Two of these carry the lid of a pool cleaner, out of sight inside its rear corners. The lid opens 66 degrees, should click there, and needs a firm stop.

Datum: the hinge pin, 3 mm across; x toward the latch, y up, lid shut.

- Lid: two separate ASA bosses, 7.5 mm across, end flat at y 47; their screws are at x 27, 15 mm apart along the pin, size 3.5.
- Chassis fork: cheeks 5.2 mm apart inside, each 2.6 thick. They rise to y 20, with front edges 6 ahead of the pin, and can serve as the stop.
- Chassis end wall: about 4 mm behind the pin, up to y 7.5. The open arm must clear it.
- A chassis rib starts at x 24.5, top just below the pin's height, for the click.

Owners tip the chassis up by the open lid to empty it. That puts about 9 N m on the stops, shared by both arms. Wet, chlorinated; 40,000 a year.

The stop decides the material. Each arm takes 4.5 N m, and the fork lets me meet it 17.5 mm from the pin, so the force is 257 N. Two lugs, one on each side of the arm, share it. Each is 3.5 thick and 5 high, and sees about 22 MPa at its root. The neck above them, 10 mm wide and 4.4 thick, bends under the same 4.5 N m and sees about 61 MPa. PBT with 30% glass breaks at about 130 MPa, so it carries both, and it keeps its strength when wet.

The arm is a gooseneck 4.4 mm thick, which leaves 0.4 mm to each cheek. Its back edge rises at 24 degrees, so at 66 degrees open it stands upright, 3.5 mm behind the pin and clear of the end wall.

For the click, a curved finger 2 mm thick ends in a nose at a radius of 25.5. It passes the rib at 24.5 by bending 1 mm, about 1% of strain. A ramp lets it come back.

The foot is 5 mm thick with two screw holes. Its screws are 16 mm long, so 11 mm of each stands in the lid's boss. The arm is moulded along its pin, and a slide cores those holes.

The tipping load sets the foot's size. Both screws stand on one line along the pin, so the 4.5 N m twists the foot on either side of the arm, 2.25 N m a side. In a section of 13 x 3 mm that is about 68 MPa of shear, roughly all that this PBT bears. In the foot's 19.5 x 5 mm it is about 16 MPa.

The lid's bosses alone bend under the same 2.25 N m at about 55 MPa, past the yield of ASA. On them alone the foot bears at most 3.75 mm behind each screw, which then pulls with 600 N or more while the boss's edge crushes. So I ask the lid's designer for a rib behind each boss, 1.5 mm thick, that runs back to the lid's end wall and ends flush with the boss at y 47. Boss and rib together have a section modulus of about 210 mm³, so they bend at about 11 MPa. The foot reaches back over the ribs to x 14. It bears about 9 mm behind the screws, and the pull falls to about 250 N. The lid needs these ribs before the arms can take the tipping load.

The model, in CadQuery:

```python
"""Hinge arm."""

import math
import cadquery as cq

RIB_DRAFT = 0.6
LEAST_DRAFT = 0.55
CLEAR_D = 3.9
FOOT_T, FOOT_BACK = 5, 14  # thickness, and the back edge, which bears on the ribs behind the lid's bosses
PIVOT_PIN_D = 3
PIVOT_R = 3.5
PIVOT_PLAY = 0.25
SEAM = 100
REBATE = 1.5
HINGE_Z = 91
LID_OPEN = 66
ARM_T = 4.4
ARM_FOOT = (27, 47)
ARM_SCREW_X = 7.5
ARM_RISE = 90 - LID_OPEN
FORK_REACH = 6
HORN_H = 20
STOP_LUG = (3.5, 5, 3.2)
CLICK_R = 22
CLICK_T = 2
CLICK_NOSE_R = 25.5
CLICK_END, CLICK_RAMP = -LID_OPEN - 8.3, 12.5  # degrees of arc; the ramp stands 25 degrees to its travel


def slope(degrees):
    return math.tan(math.radians(degrees))


def polar(radius, degrees):
    return radius * math.cos(math.radians(degrees)), radius * math.sin(math.radians(degrees))


def make_hinge_arm():
    """Z runs along the pin, X toward the latch, Y up. When the shell stands open, the lugs meet the horns of the chassis's fork and the finger has clicked over a rib."""
    (fy, fz), heel = ARM_FOOT, polar(PIVOT_R, 90 + ARM_RISE)
    knee = (15, heel[1] + (15 - heel[0]) * slope(ARM_RISE))
    horn = FORK_REACH + (SEAM - REBATE - HINGE_Z) * slope(RIB_DRAFT)

    web = (
        cq.Workplane("XY")
        .polyline([heel, (0, -PIVOT_R), (CLICK_R, -PIVOT_R - 1), (fy + 6, fz - 1), (fy - 6, fz - 1), knee])
        .close()
        .extrude(ARM_T / 2, both=True)
        .edges(cq.selectors.NearestToPointSelector((*knee, 0)))
        .fillet(2)
    )
    eye = cq.Workplane("XY").circle(PIVOT_R).extrude(ARM_T / 2, both=True)

    inner, outer, crest = CLICK_R - CLICK_T / 2, CLICK_R + CLICK_T / 2, CLICK_END + CLICK_RAMP
    finger = (
        cq.Workplane("XY")
        .moveTo(*polar(inner, 10))
        .threePointArc(polar(inner, (10 + CLICK_END) / 2), polar(inner, CLICK_END))
        .lineTo(*polar(outer, CLICK_END))
        .lineTo(*polar(CLICK_NOSE_R, crest))
        .lineTo(*polar(CLICK_NOSE_R, crest + 2))
        .lineTo(*polar(outer, crest + CLICK_RAMP))
        .threePointArc(polar(outer, (10 + crest + CLICK_RAMP) / 2), polar(outer, 10))
        .close()
        .extrude(ARM_T / 2, both=True)
    )
    pin_hole = cq.Workplane("XY").circle((PIVOT_PIN_D + PIVOT_PLAY) / 2).extrude(ARM_T, both=True)

    lugs = (
        cq.Workplane("XY")
        .transformed(rotate=(0, 0, RIB_DRAFT - LID_OPEN))
        .moveTo(horn, HORN_H - STOP_LUG[1])
        .rect(*STOP_LUG[:2], centered=False)
        .extrude(ARM_T / 2 + STOP_LUG[2], both=True, taper=LEAST_DRAFT)
    )
    foot = (
        cq.Workplane("XY")
        .moveTo(FOOT_BACK, fz - FOOT_T)
        .rect(fy + 6.5 - FOOT_BACK, FOOT_T, centered=False)
        .extrude(ARM_SCREW_X + 4.5, both=True, taper=0.55)
    )
    screw_holes = (
        cq.Workplane("XZ", origin=(0, fz + 1, 0))
        .pushPoints([(fy, s * ARM_SCREW_X) for s in (-1, 1)])
        .circle(CLEAR_D / 2)
        .extrude(FOOT_T + 2)
    )
    return web.union(eye).union(finger).cut(pin_hole).union(lugs).union(foot).cut(screw_holes)


result = make_hinge_arm()
```
